Turning this part by hand raises a mower's cutter. All heights are above the seat that it stands on.

- Foot: a spigot, 12 mm in diameter and 8 mm high, tapering to 11.7 mm.
- Head: a bearing in the roof, bore 12.2 to 12.4 mm, up to 84.5 mm. The roof's underside is at 79 mm. Rain must not pass here.
- Cutter carrier: two conical nylon teeth, 7.5 mm apart, 2.75 mm across at the tip with 22° flanks. Their tips are 8.9 mm from this part's axis. The upper one travels from 35 to 65 mm, in four turns.
- Indicator: a 65-tooth gear of module 0.8, between 85.3 and 88.3 mm, with its axis 31.2 mm away. It should turn less than once over the travel.
- A knob sits above the gear, from 88.8 mm, and must come off for repair.
- The roof is lowered over this part from above.
- The setting must hold against vibration. Forced torque is 1.5 N m.
- Quantity: 40,000 a year.

30 mm in four turns means a pitch of 7.5 mm, which also matches the spacing of the teeth. The ridge runs from 8.5 to 11.5 mm radius. At a mean radius of 10 mm the lead angle is 6.8°, so friction above 0.12 holds the setting. An O-ring in the neck keeps rain out and adds drag.

Acetal slides well on nylon and moulds accurately. Three side slides form the thread, since two halves would catch on its flanks by 0.2 mm beside the parting lines. A sleeve drawn upward forms the teeth, and a core from each end the bores, so the piece comes out finished.

A gear centre 31.2 mm away leaves 13 teeth for this part, and the indicator turns 4 × 13 / 65 = 0.8 of a circle. The same teeth run on upward to 97 mm and drive the knob as a spline, which a screw in the end holds down. They are 11.7 mm across, less than the 12 mm neck, so the roof passes over them.

The lower end takes thrust on the seat, and a shoulder 0.2 mm under the roof takes it upward.

CAD program (build123d, mm):

```python
"""Height screw. About its own axis; z counts from the ground under the mower, and the seat is at z = 110. The gap between two turns faces -y at z = 165, where the carrier's upper tooth stands when the mower cuts at 40 mm."""

import math
from build123d import *

def lean_of(degrees):
    return math.tan(math.radians(degrees))


WALL = 3
TRIM_PILOT = 2.8
CONSOLE_Z = 192
CUT_HEIGHT = 40
CUP_TOP_Z = CUT_HEIGHT + 130
WELL_Z = 110
HELIX_ROOT_R = 8.5
HELIX_R = 11.5
HELIX_PITCH = 7.5
HELIX_FLANK = 22
HELIX_GAP = 2.8
HELIX_TURNS = 6
TOOTH_Z = CUP_TOP_Z - 5
NECK_D = 12
NECK_Z = 194.8
NECK_RING_Z = 191.9
STUB_Z = 207
MODULE = 0.8
PRESSURE_ANGLE = 20
BACKLASH = 0.1
PINION_TEETH = 13


def rounded_corners(corners, grow):
    """Start, middle and end of the round at each corner (u, v) or (u, v, radius) of an outline that is grown all round."""
    corners = [(*c, 0)[:3] for c in corners]
    points = [Vector(*c[:2]) for c in corners]
    turn = math.copysign(1, sum(a.cross(b).Z for a, b in zip(points, points[1:] + points[:1])))
    ends = []
    for k, (p, corner) in enumerate(zip(points, corners)):
        a, b = (p - points[k - 1]).normalized(), (points[(k + 1) % len(points)] - p).normalized()
        bend = math.atan2(a.cross(b).Z, a.dot(b))
        p += (a + b).cross(Vector(0, 0, turn)) * grow / (1 + a.dot(b))
        radius = max(corner[2] + grow * math.copysign(1, bend * turn), 0.5) if corner[2] else 0
        leg = radius * math.tan(abs(bend) / 2)
        ends.append((p - a * leg, p + (b - a).normalized() * radius * (1 / math.cos(bend / 2) - 1), p + b * leg) if radius else (p, p, p))
    return ends


def outline(corners, grow=0):
    """A face inside corners (u, v) or (u, v, radius), grown all round."""
    ends = rounded_corners(corners, grow)
    edges = []
    for (a, m, b), (c, _, _) in zip(ends, ends[1:] + ends[:1]):
        edges += [Edge.make_three_point_arc(a, m, b), Edge.make_line(b, c)] if a != b else [Edge.make_line(b, c)]
    face = Face(Wire(edges))
    return face if face.normal_at().Z > 0 else -face


def pin(spot, tip, root, d, draft=1, plane=Plane.XY):
    """A boss, or the room of a core pin: d across at its tip, and wider toward its root."""
    base = Plane(plane.from_local_coords((*spot[:2], tip)), x_dir=plane.x_dir, z_dir=plane.z_dir * math.copysign(1, root - tip))
    length = abs(root - tip)
    return Solid.make_cone(d / 2, d / 2 + length * lean_of(draft), length, base) if draft else Solid.make_cylinder(d / 2, length, base)


def pilot(spot, tip, mouth, d, plane=Plane.XY):
    """The cored hole for a tapping screw, d across at half its depth."""
    return pin(spot, tip, mouth, d - abs(mouth - tip) * lean_of(0.5), 0.5, plane)


def turned(profile):
    """A solid of revolution about z from corners (r, z) or (r, z, radius)."""
    return Solid.revolve(Plane.XZ * outline(profile), 360, Axis.Z)


def gear_outline(teeth, inset=0):
    """Involute stub teeth, one of them toward -y."""
    pitch, angle = MODULE * teeth / 2, math.radians(PRESSURE_ANGLE)
    base, root, tip = pitch * math.cos(angle), pitch - 1.1 * MODULE - inset, pitch + 0.8 * MODULE - inset
    involute = lambda a: math.tan(a) - a
    half = lambda r: math.pi / (2 * teeth) - (BACKLASH / 2 + inset) / base + involute(angle) - involute(math.acos(min(base / r, 1)))
    flank = lambda k, way: [Vector(0, -r).rotate(Axis.Z, 360 * k / teeth + way * math.degrees(half(r))) for r in (root + (tip - root) * i / 5 for i in range(6))]
    edges = []
    for k in range(teeth):
        rising, falling = flank(k, -1), flank(k, 1)[::-1]
        edges += [Edge.make_spline(rising, parameters=list(range(6))), Edge.make_line(rising[-1], falling[0]), Edge.make_spline(falling, parameters=list(range(6))), Edge.make_line(falling[-1], flank(k + 1, -1)[0])]
    return Wire(edges)


def pinion(grow=0):
    """The height screw's upper end: its foot turns the dial, and its head is the knob's spline."""
    return Solid.make_loft([Pos(0, 0, z) * gear_outline(PINION_TEETH, (z - NECK_Z) * lean_of(0.6) - grow) for z in (NECK_Z, STUB_Z)], ruled=True)


r, ceiling, depth = HELIX_ROOT_R, CONSOLE_Z - WALL, HELIX_R - HELIX_ROOT_R
foot = TOOTH_Z - 4.5 * HELIX_PITCH
half = lambda radius: (HELIX_PITCH - HELIX_GAP) / 2 - (radius - r) * lean_of(HELIX_FLANK)
ridge = Plane.XZ * outline([(r - 0.5, -half(r - 0.5)), (HELIX_R, -half(HELIX_R)), (HELIX_R, half(HELIX_R)), (r - 0.5, half(r - 0.5))])
turn = Solid.sweep(ridge, Edge.make_helix(HELIX_PITCH, HELIX_PITCH / 2, r), is_frenet=True)
low, high = NECK_RING_Z - 1.3, NECK_RING_Z + 1.3
with BuildPart() as screw:
    add(turned([(0, WELL_Z), (r, WELL_Z), (r, ceiling - 0.2), (NECK_D / 2, ceiling - 0.2), (NECK_D / 2, low), (4.6, low), (4.6, high), (NECK_D / 2, high), (NECK_D / 2, NECK_Z), (0, NECK_Z)]).rotate(Axis.Z, 45))
    add([Pos(0, 0, foot + k * HELIX_PITCH / 2) * turn.rotate(Axis.Z, 180 * k - 90) for k in range(2 * HELIX_TURNS + 1)])
    add(pinion())
    add([pin((0, 0), ceiling - 3, WELL_Z - 1, 2 * r - 6, 0.5), pilot((0, 0), STUB_Z - 12, STUB_Z + 1, TRIM_PILOT), pin((0, 0), ceiling + 1, ceiling - 4, 5)], mode=Mode.SUBTRACT)

result = screw.part
```
